Design the half of a toy elephant's left hind leg that faces the body. The origin is the hip axis on the plane where it meets the outer half; x runs rearward, y up, depth toward the body.

- Body: its flat side is at depth 15. The foot swings below and behind that side, never beside it, and may be deeper.
- Hub: a hexagon 9 mm across flats, from depth 14.4 to 7.4, with a 1.9 mm screw hole in its end. It brings up to 0.85 N m.
- Outer half: 4.8 mm screw bosses at (-2, -27), (8, -57) and (-17.5, -4), standing 0.7 mm into this half.
- Screws, here and in the hub: 2.3 mm tapping screws, 8 mm long, with heads 4.4 mm across.
- Wheel: at (13, -77.5), 24 mm across and 13 wide, on a 2 mm axle that ends at depth 13. Its hub has a rim 20.4 mm across that ends at depth 7.3; beyond it a ratchet 9.6 mm across and a sleeve reach depth 9.7. It carries up to 25 N.
- Pawl: bore 3.24 mm, pivot at (14.1, -68.9), between depths 7.7 and 9.6. It may lift by 20°, when its back reaches (9.3, -68.2).

Use is indoors. Make 60,000 a year.

The leg is a visible shell with many seats inside, so at this volume it is moulded in ABS. The general wall is 1.9 mm, and 1.5° of draft lets it leave the core.

Its depth beside the body is 14.4 mm, which leaves 0.6 mm of running gap. The hip has a hexagon socket, 9.1 mm across flats and 7 mm deep, inside a thick hexagon post. A 2.4 mm floor with a 2.6 mm hole takes the screw that holds the leg on.

Three tubes receive the outer half's bosses in 0.8 mm recesses, which line the halves up, and they sink the screw heads.

The wheel stands high in the foot, so the ankle is hollowed 0.8 mm clear of the tyre. A 5 mm boss seats the end of the axle. A 3 mm pin, moulded in one with the foot, carries the pawl; a shoulder on one side and the rim of the wheel's hub on the other keep it in its plane. Beside it a 2.4 mm peg stops the pawl after 20°, so it cannot fall over when the toy is upside down.

The model, in CadQuery:

```python
"""Hind leg left inner.

X runs rearward and Y up from the hip axis. Shapes are drawn at positive Z and flipped at the end, so depth toward the body runs along -Z.
"""

import math
import cadquery as cq

WALL = 1.9
DRAFT = 1.5
GROOVE, LINE = 0.6, 1.1
GAP = 0.3
CLEAR_D, BOSS_D = 2.6, 4.8
WELL_D, WELL_WALL, WELL_FLOOR, SPIGOT = 5.0, 1.2, 2.4, 0.8
FLANK = 35
TRACK = 50
HIND_LEG_ROWS = [
    (-26, -6, 2, -2, 2, 8, 0), (-24, -12, 7, -3, 5, 11.5, 0), (-17, -20, 13.5, -6, 10.5, 13.8, 0),
    (-5, -25.5, 18, -9, 15, 14.4, 0), (8, -26.5, 18, -9, 16.5, 14.4, 0),
    (20, -23.5, 15.5, -7, 16.5, 14.4, 0), (32, -17.5, 13.5, -3, 16, 14, 0), (45, -9.5, 14.5, 2, 14, 12.5, 0), (56, -3, 19, 6, 12.5, 11.5, 0),
    (65, -3, 25, 9, 14.5, 13, 0), (72.5, -5, 29, 10, 17, 15, 0)]
HIND_FOOT_ROWS = [(-8, -15, 14, -1, 14, 12.6, 0), (-5.5, -17.5, 15.5, -2, 16, 14.3, 0), (-2, -20, 16.5, -2, 18, 16, 0),
                  (2, -21, 17, -2, 18.7, 16.7, 0), (4.5, -20, 16, -2, 17.8, 16.2, 0)]
WHEEL, PAWL_TURN = (13, -77.5), 54
DISC, DISC_D = (15.5, -47), 11
SCREWS = [(-2, -27), (8, -57), (-17.5, -4)]
LINES = [[(-14, -45), (0, -53)], [(8, -73.5), (9, -85)], [(-2.3, -73.5), (-2.5, -85)]]
INNER_DISC_Z = 5
WHEEL_D = 24
TYRE_W = 13
HUB_HALF = 7.3
AXLE_L = 26
RATCHET_R = 4.8
RATCHET_W = 2.2
PAWL_AT = (7.6, 4.2)
PAWL_PIN_D = 3
PAWL_LIFT, PAWL_STOP_D = 20, 2.4
TYRE_GAP = 0.8
GEAR_PIN_D = 2
HUB_FLATS = 9
HUB_DEPTH = 7

DOWN = cq.Plane(origin=(0, 0, 0), xDir=(0, -1, 0), normal=(0, 0, 1))
FOOT = cq.Plane(origin=(*WHEEL, 0), xDir=(0, -1, 0), normal=(0, 0, 1))


def tan(degrees):
    return math.tan(math.radians(degrees))


def polar(r, degrees, centre=(0, 0)):
    return centre[0] + r * math.cos(math.radians(degrees)), centre[1] + r * math.sin(math.radians(degrees))


def bisect(values, x):
    """How many of the rising values are not above x."""
    return sum(v <= x for v in values)


def oval(x, low, high, crown, deep, n_low, n_high, rake, lean, tip):
    """Half an oval across X, standing on Z = 0. It leans in by lean and along X by tip: its draft."""
    fine = []
    for k in range(241):
        edge, n = (low, n_low) if k < 120 else (high, n_high)
        rise = math.sin(k * math.pi / 240) ** (2 / n) if k < 240 else 0
        reach = (edge - crown) * (1 - min(lean * deep / abs(edge - crown), 0.5) * rise)
        y = crown + reach * abs(math.cos(k * math.pi / 240)) ** (2 / n)
        fine.append(cq.Vector(x + tan(rake) * (y - (low + high) / 2) + tip * deep * rise, y, deep * rise))
    run = [0]
    for a, b in zip(fine, fine[1:]):
        run.append(run[-1] + (b - a).Length)
    points = [fine[0]]
    for k in range(1, 16):
        s = run[-1] * k / 16
        i = bisect(run, s) - 1
        points.append(fine[i] + (fine[i + 1] - fine[i]) * ((s - run[i]) / (run[i + 1] - run[i])))
    points.append(fine[-1])
    ways = [cq.Vector(way * tip + tan(rake) * lean, lean, way).normalized() * (run[-1] / 16) for way in (1, -1)]
    return cq.Edge.makeSpline(points, tangents=ways, parameters=[float(k) for k in range(17)], scale=False)


def even(rows, count):
    """Rows at even steps, on curves that pass through the given ones and never overshoot them."""
    rows = [(*r, 0)[:8] for r in rows]
    steps = [math.hypot(b[0] - a[0], max(abs(b[i] - a[i]) for i in (1, 2, 4))) for a, b in zip(rows, rows[1:])]
    rates = [[(v - u) / h for u, v in zip(a, b)] for a, b, h in zip(rows, rows[1:], steps)]
    slopes = [rates[0], *([2 * p * q / (p + q) if p * q > 0 else 0 for p, q in zip(a, b)] for a, b in zip(rates, rates[1:])), rates[-1]]
    out = []
    for i in range(count):
        s, k = i * sum(steps) / (count - 1), 0
        while k < len(steps) - 1 and s > steps[k]:
            s, k = s - steps[k], k + 1
        t, h = s / steps[k], steps[k]
        out.append([(1 + 2 * t) * (1 - t) ** 2 * a + t * (1 - t) ** 2 * h * p + t * t * (3 - 2 * t) * b + t * t * (t - 1) * h * q
                    for a, b, p, q in zip(rows[k], rows[k + 1], slopes[k], slopes[k + 1])])
    return out


def inset(rows, wall, count):
    """The rows of the surface that lies wall inside the given one."""
    if not wall:
        return even(rows, count)
    fine, first, last, out = even(rows, 600), rows[0][0], rows[-1][0], []
    stations = [r[0] for r in fine]

    def row_at(x):
        k = min(max(bisect(stations, x), 1), len(fine) - 1)
        return [a + (b - a) * (x - stations[k - 1]) / (stations[k] - stations[k - 1]) for a, b in zip(fine[k - 1], fine[k])]

    for row in even(rows, count):
        x = first + wall + (row[0] - first) * (1 - 2 * wall / (last - first))
        near = [(row_at(x + dx), d) for dx, d in (polar(wall, 3 * k) for k in range(61)) if first - 1e-6 <= x + dx <= last + 1e-6]
        low, high, deep = max(r[1] + d for r, d in near), min(r[2] - d for r, d in near), min(r[4] - d for r, d in near)
        crown = low + (high - low) * (row[3] - row[1]) / (row[2] - row[1])
        out.append([x, low, high, crown, max(deep, 0.6), *row[5:]])
    return out


def body(rows, wall, at, count):
    """A smooth, drafted half body on Z = 0, lofted along X through rows; with wall, the room inside it."""
    edges = [oval(*row, tan(DRAFT), tan(DRAFT) * (1 - 2 * k / (count - 1))) for k, row in enumerate(inset(rows, wall, count))]
    loft = cq.Solid.makeLoft([cq.Wire.assembleEdges([e]) for e in edges])
    skin = next(f for f in loft.Faces() if f.geomType() == "BSPLINE")
    by_height = sorted(skin.Edges(), key=lambda e: e.positionAt(0.5).z)
    rails, ends = by_height[:2], by_height[2:]
    chords = [cq.Edge.makeLine(e.startPoint(), e.endPoint()) for e in ends]
    loops = [*([e, c] for e, c in zip(ends, chords)), [rails[0], chords[0], rails[1], chords[1]]]
    faces = [skin, *(cq.Face.makeFromWires(cq.Wire.assembleEdges(loop)) for loop in loops)]
    solid = cq.Solid.makeSolid(cq.Shell.makeShell(faces)).fix()
    return cq.Workplane(obj=solid.moved(cq.Location(at)))


def peg(at, d, z0, z1, draft=0.0):
    """A round peg, or the pin that forms a hole: d across at z0, narrowing toward z1 by the draft."""
    base, up, height = cq.Vector(at[0], at[1], z0), cq.Vector(0, 0, 1), z1 - z0
    if not draft:
        return cq.Workplane(obj=cq.Solid.makeCylinder(d / 2, height, base, up))
    return cq.Workplane(obj=cq.Solid.makeCone(d / 2, d / 2 - height * tan(draft), height, base, up))


def turned(profile, at=(0, 0)):
    """A body of revolution about Z through corners (radius, z)."""
    return cq.Workplane("XZ").polyline(profile).close().revolve(360, (0, 0, 0), (0, 1, 0)).translate((*at, 0))


def hexagon(flats, z0, z1, draft):
    """A hexagonal prism on the hip axis, narrowing by the draft."""
    end = flats - 2 * (z1 - z0) * tan(draft)
    return (cq.Workplane("XY", origin=(0, 0, z0)).polygon(6, 2 * flats / math.sqrt(3))
            .workplane(offset=z1 - z0).polygon(6, 2 * end / math.sqrt(3)).loft(ruled=True))


def stroke(line, width, z0, z1):
    """A straight line of that width, drawn from z0 to z1."""
    (xa, ya), (xb, yb) = line
    plane = cq.Plane(origin=((xa + xb) / 2, (ya + yb) / 2, z0), xDir=(xb - xa, yb - ya, 0), normal=(0, 0, 1))
    return cq.Workplane(plane).rect(math.hypot(xb - xa, yb - ya), width).extrude(z1 - z0)


def well_post(at, top):
    """Tube round a screw's head in the half that it passes through."""
    return peg(at, WELL_D + 2 * WELL_WALL, 0, top, -0.6)


def well(at, top):
    """The head's room, the clearance hole and the recess that centres the boss."""
    mouth = WELL_D / 2 + (top - WELL_FLOOR) * tan(0.6)
    return turned([(0, 0), (BOSS_D / 2 + 0.2, 0), (BOSS_D / 2 + 0.1, SPIGOT), (CLEAR_D / 2, SPIGOT), (CLEAR_D / 2, WELL_FLOOR),
                   (WELL_D / 2, WELL_FLOOR), (mouth, top), (0, top)], at)


def depth_at(shape, at):
    """How far a half body reaches from its parting plane at this place."""
    line = cq.Edge.makeLine(cq.Vector(at[0], at[1], 0), cq.Vector(at[0], at[1], 24))
    return max(v.Z for v in line.intersect(shape.val()).Vertices())


def spot(place, at):
    return (place * cq.Location((at[0], at[1], 0))).toTuple()[0][:2]


def leg_rows(rows):
    """The inner shell is flat beside the torso and round at the shin."""
    return [(d, front, rear, crown, shell, min(max(4.6 - d / 18, 2.4), 3.8), min(max(4 - d / 12, 1.8), 3.6), rake)
            for d, front, rear, crown, out, shell, rake in rows]


def leg_form(wall):
    shin, foot = leg_rows(HIND_LEG_ROWS), [(*r[:5], 2.6, 2.8) for r in leg_rows(HIND_FOOT_ROWS)]
    form = body(shin, wall, DOWN, 25).union(body(foot, wall, FOOT, 9))
    if wall:
        front, rear, half = foot[0][1] + wall + 0.2, foot[0][2] - wall - 0.2, foot[0][4] - wall - 0.2
        ankle = [(x, front, rear, foot[0][3], half, 2.4, 2.4) for x in (foot[0][0], foot[1][0], foot[2][0] - 1)]
        form = form.union(body(ankle, 0, FOOT, 4))
        # The hind wheel stands high in its foot, so the ankle is hollowed round the tyre
        rim, side = WHEEL_D / 2 + TYRE_GAP, TYRE_W / 2 + TYRE_GAP
        hollow = turned([(0, 0), (rim + side * tan(DRAFT), 0), (rim, side), (0, side)], WHEEL)
        form = form.union(hollow.faces(">Z").edges().fillet(1 + TYRE_GAP))
    r, z = DISC_D / 2 + 0.9 - wall, INNER_DISC_Z - wall
    disc = turned([(0, 0), (r + 0.3, 0), (r, z), (0, z)], DISC)
    return form.union(disc.faces(">Z").edges().fillet(3 - wall))


def window(x0, x1, half, z0, z1):
    """An opening in the foot's frame, narrowing by one degree."""
    less = 2 * (z1 - z0) * tan(1)
    return (cq.Workplane(FOOT).workplane(offset=z0).center((x0 + x1) / 2, 0).rect(x1 - x0, 2 * half)
            .workplane(offset=z1 - z0).rect(x1 - x0 - less, 2 * half - less).loft(ruled=True))


def wheel_window():
    tyre = window(-1, 7, WHEEL_D / 2 + 0.8, -1, HUB_HALF + 0.5)
    ratchet = window(-0.5, 7, RATCHET_R + 0.8, 0, HUB_HALF + RATCHET_W + 0.4)
    return tyre.union(ratchet)


def leg_shell():
    """The inner shell of the leg with its foot, standing on the parting plane."""
    top = 24
    room, axle_z = leg_form(WALL), HUB_HALF + RATCHET_W + 0.4
    face = TRACK - FLANK - 0.6

    inside = room
    for at in SCREWS:
        inside = inside.cut(well_post(at, top))
    inside = inside.cut(peg(WHEEL, 5, axle_z, top, -0.5))
    inside = inside.cut(hexagon(HUB_FLATS + 4, face - HUB_DEPTH - WELL_FLOOR, top, -1))

    shell, under = leg_form(0), leg_form(GROOVE)
    for line in LINES:
        shell = shell.cut(stroke(line, LINE, 1.5, top).cut(under))
    shell = (
        shell.cut(inside)
        .cut(wheel_window())
        .cut(peg(WHEEL, GEAR_PIN_D + 0.05, axle_z - 1, AXLE_L / 2 + 0.1))
        .cut(peg(WHEEL, 1.5, axle_z, depth_at(room, WHEEL), 0.6))
    )
    for at in SCREWS:
        shell = shell.cut(well(at, top))
    shell = shell.cut(hexagon(HUB_FLATS + 0.1, face - HUB_DEPTH, top, -0.5)).cut(peg((0, 0), CLEAR_D, 0, face))
    recess = peg(DISC, DISC_D - 4.4, INNER_DISC_Z - 0.4, INNER_DISC_Z + 0.1)
    return shell.cut(recess.cut(body(leg_rows(HIND_LEG_ROWS), 0, DOWN, 25)))


def pawl_tip():
    return polar(RATCHET_R - 0.98, 84, (-PAWL_AT[0], -PAWL_AT[1]))


def pawl_stop():
    """Where the peg stands that keeps the pawl from falling over when the toy is turned upside down."""
    x, y = pawl_tip()
    return spot(cq.Location((*PAWL_AT, 0), (0, 0, 1), -PAWL_LIFT), (x + 3.6, y + 3.6 + PAWL_STOP_D / 2))


wheel_place = cq.Location((*WHEEL, 0), (0, 0, 1), PAWL_TURN)

r, z = PAWL_PIN_D / 2, HUB_HALF + RATCHET_W + 0.2
pin = turned([(0, HUB_HALF + 0.2), (r, HUB_HALF + 0.2), (r, z), (r + 0.7, z), (r + 0.9, 24), (0, 24)], spot(wheel_place, PAWL_AT))
stop = peg(spot(wheel_place, pawl_stop()), PAWL_STOP_D, HUB_HALF + GAP, 24, -0.55)
limit = leg_form(WALL / 2)
shell = leg_shell().union(pin.intersect(limit)).union(stop.intersect(limit))

result = shell.mirror("XY")
```
